- The fixed anchor of a small cylinder that presses a measuring wheel against a tree stem.
- It stands on the front face of a bolted bridge plate and reaches forward through a window in the frame.
- Pin axis: 30 mm in front of that face. This is the datum for the rest.
- From the pin the cylinder runs down and slightly forward, at 21° to the bridge plate.
- The cylinder ends in a fork with a 22 mm gap. The fork's floor is 21 mm from the pin and swings a few degrees.
- The 16 mm pin runs in a dry composite bush, 18 mm outside and 20 mm long.
- Greatest load: 7.9 kN push, 4.6 kN pull.
- Can't be reached for greasing. 200 a year.

The fork fixes the thickness: 20 mm plate leaves 1 mm on each side and gives the bush its full length. The pressure on the bush is then 7,900 / (16 × 20) = 25 MPa, which a dry one can take.

Toward the fork the lug must stay inside 21 mm. Its nose ends 17 mm from the pin, with corners of R16, which leaves 8 mm of steel round the bush. The lower corner is what faces the fork's floor: it reaches 18.8 mm from the pin, and the 2.2 mm left let the fork swing.

Toward the bridge the outline spreads to 52 mm. The push acts 30 mm away from that weld, and the longer foot keeps the bending in it low.

The piece is laser-cut from S355, with its hole at 16 mm instead of the 18 mm drawn, and welded on square. Only then is the seat bored and reamed to 18 mm, in a jig, so that heat can't spoil the press fit or the distance to the plate.

The part in CadQuery (millimetres):

```python
"""Bridge lug, for the base of the measuring cylinder.

Drawn from the side, in the whole machine's coordinates: x runs back toward the bridge plate, y runs up.
The pin's axis is at (185, 800), and the bridge plate's front face at x = 215.
"""

import cadquery as cq

CLEVIS_SEAT = 18
BACK_T = 12
BACK_Y = 203
REAR_Y = BACK_Y + BACK_T
MEASURE_T = 20
MEASURE_ANCHOR = (185, 800)
HEEL_R = 17

y, z = MEASURE_ANCHOR
lug = (
    cq.Workplane("XY")
    .polyline([(REAR_Y, z + 30), (y - HEEL_R, z + HEEL_R - 1), (y - HEEL_R, z - HEEL_R), (REAR_Y, z - 22)])
    .close()
    .extrude(MEASURE_T)
    .edges("|Z")
    .edges("<X")
    .fillet(HEEL_R - 1)
    .faces(">Z")
    .workplane(origin=(y, z, 0))
    .hole(CLEVIS_SEAT)
)

result = lug
```
